- Carries the ridge of a lift-off kiosk roof, from eave to eave, and stiffens the ceiling under it.
- Datum: top of the ceiling, middle of the roof's width.
- Below: two ceiling sheets meet under the truss with a 1 mm gap. Both must be joined to it.
- Above: two purlins, 40 mm wide, run across it about 56 mm either side of the middle. Their undersides follow the roof's slopes of 7.5°, which would meet 230.6 mm above the ceiling.
- The eaves support it 2,200 mm apart. The fascias' inner faces are 1,318 mm from the middle.
- Load: about 0.2 kN at the ridge from roofing and purlins, and 0.25 kN spread along it from ceiling and insulating foam. The snow load isn't given.
- Ventilated roof space, damp at times.
- 400 a year.

The depth is there for the taking, since the roof rises to 230 mm at the ridge. A thin upright web uses it, so the truss is one 2 mm S235 sheet, laser-cut to the roof's shape, folded and painted.

The bottom flange is 40 mm wide and centred on the joint between the ceiling sheets, so one sheet has nearly 20 mm to be welded to. The other has 13.5 mm, since the bend into the web takes the flange's last 6 mm. The top flanges, also 40 mm, follow the two slopes and give the purlins a flat seat. They are folded separately and stop about 9 mm apart at the ridge.

That gap makes the ridge the weakest place. Counting only the 2 x 223 mm web there, the stress is (200 x 2,200/4 + 250 x 2,200/8)/16,600 = 11 MPa. Snow must be added once the site's figure is known.

The truss is 2,480 mm long and ends 78 mm short of each fascia. The web has four 80 mm holes.

The model, in build123d:

```python
"""Truss."""

import math
from build123d import *

def row(count, pitch, middle=0):
    return [middle + (k - (count - 1) / 2) * pitch for k in range(count)]


def grid(us, vs):
    return [(u, v) for u in us for v in vs]


UP = (0, 0, 1)
RIGHT = (1, 0, 0)
IN = (0, 1, 0)
CUT, TRIM = Mode.SUBTRACT, Mode.INTERSECT
WIDTH = 2400
SHEET, BEND_R = 2, 4  # one inside radius for all panel work
BEND_CLEAR = SHEET + BEND_R + 1
OVERHANG = 120
FASCIA = 100
ROOF_PITCH = 7.5
ROOF_Y = WIDTH / 2 + OVERHANG
RISE = math.tan(math.radians(ROOF_PITCH))
SLOPE_L, APEX = math.hypot(ROOF_Y, ROOF_Y * RISE), FASCIA + ROOF_Y * RISE
SLOPE = Pos(0, -ROOF_Y, FASCIA) * Rot(ROOF_PITCH, 0, 0)
PURLIN = 40
CEILING_T = 0.8


def point(axis, u, v, level):
    return Vector({"X": (level, u, v), "Y": (u, level, v), "Z": (u, v, level)}[axis])


def seat(x, y, z, way=UP):
    """The place of a round piece whose own z points along way."""
    return Location(Plane((x, y, z), x_dir=IN if abs(way[0]) > 0.9 else RIGHT, z_dir=way))


def outline(axis, corners, level):
    """A closed sketch; a third number rounds that corner."""
    spots, ends, edges = [point(axis, c[0], c[1], level) for c in corners], [], []
    for k, (corner, p) in enumerate(zip(corners, spots)):
        radius = corner[2] if len(corner) > 2 else 0
        back, on = (spots[k - 1] - p).normalized(), (spots[(k + 1) % len(spots)] - p).normalized()
        half = math.radians(back.get_angle(on)) / 2
        ends.append((p + back * (radius / math.tan(half)), p + on * (radius / math.tan(half))))
        if radius:
            edges.append(Edge.make_three_point_arc(ends[k][0], p + (back + on).normalized() * (radius / math.sin(half) - radius), ends[k][1]))
    edges += [Edge.make_line(a[1], b[0]) for a, b in zip(ends, ends[1:] + ends[:1]) if (a[1] - b[0]).length > 1e-6]
    return Face(Wire.combine(edges)[0])


def prisms(axis, outlines, start, end, mode=Mode.ADD):
    extrude([outline(axis, corners, min(start, end)) for corners in outlines], amount=abs(end - start), dir=point(axis, 0, 0, 1), mode=mode)


def prism(axis, corners, start, end, mode=Mode.ADD):
    prisms(axis, [corners], start, end, mode)


def bosses(axis, centres, d, start, end, mode=Mode.ADD):
    with Locations(*[seat(*point(axis, u, v, (start + end) / 2), tuple(point(axis, 0, 0, 1))) for u, v in centres]):
        Cylinder(d / 2, abs(end - start), mode=mode)


def holes(axis, centres, d, start, end):
    bosses(axis, centres, d, start, end, CUT)


def fold(axis, path, t, start, end, radius=None):
    """Bent sheet or bar, t thick to the left of path; a third number gives that bend an inside radius of its own."""
    usual = radius or max(BEND_R, t + 2 * (t >= 6))
    ways = [(Vector(b[:2]) - Vector(a[:2])).normalized() for a, b in zip(path, path[1:])]
    face, back = [], []
    for p, a, b in zip(path, ways[:1] + ways, ways + ways[-1:]):
        radius = p[2] if len(p) > 2 else usual
        turn, mitre = a.cross(b).Z, Vector(-a.Y - b.Y, a.X + b.X) * (t / (1 + a.dot(b)))
        radii = (0, 0) if abs(turn) < 1e-9 else (radius + t, radius) if turn > 0 else (radius, radius + t)
        face.append((*p[:2], radii[0]))
        back.append((p[0] + mitre.X, p[1] + mitre.Y, radii[1]))
    prism(axis, face + back[::-1], start, end)


half, top = ROOF_Y - 80, APEX - PURLIN * math.hypot(1, RISE) - SHEET - CEILING_T
with BuildPart() as rafter:
    fold("Y", [(20, -10), (20, 0), (-20, 0)], SHEET, 90, SLOPE_L - 10)
with BuildPart() as piece:
    fold("Y", [(-20, 0), (20, 0), (20, top)], SHEET, -half, half)
    prism("X", [(-half, 0), (half, 0), *[(y, top - BEND_CLEAR - abs(y) * RISE) for y in (half, 0, -half)]], -20, 20, TRIM)
    holes("X", grid(row(4, 280), [110]), 80, 0, 20)
    with Locations(Pos(0, 0, -SHEET - CEILING_T) * SLOPE * Pos(0, 0, -PURLIN)):
        flange = add(rafter.part)
    mirror(flange, about=Plane.XZ)

result = piece.part
```
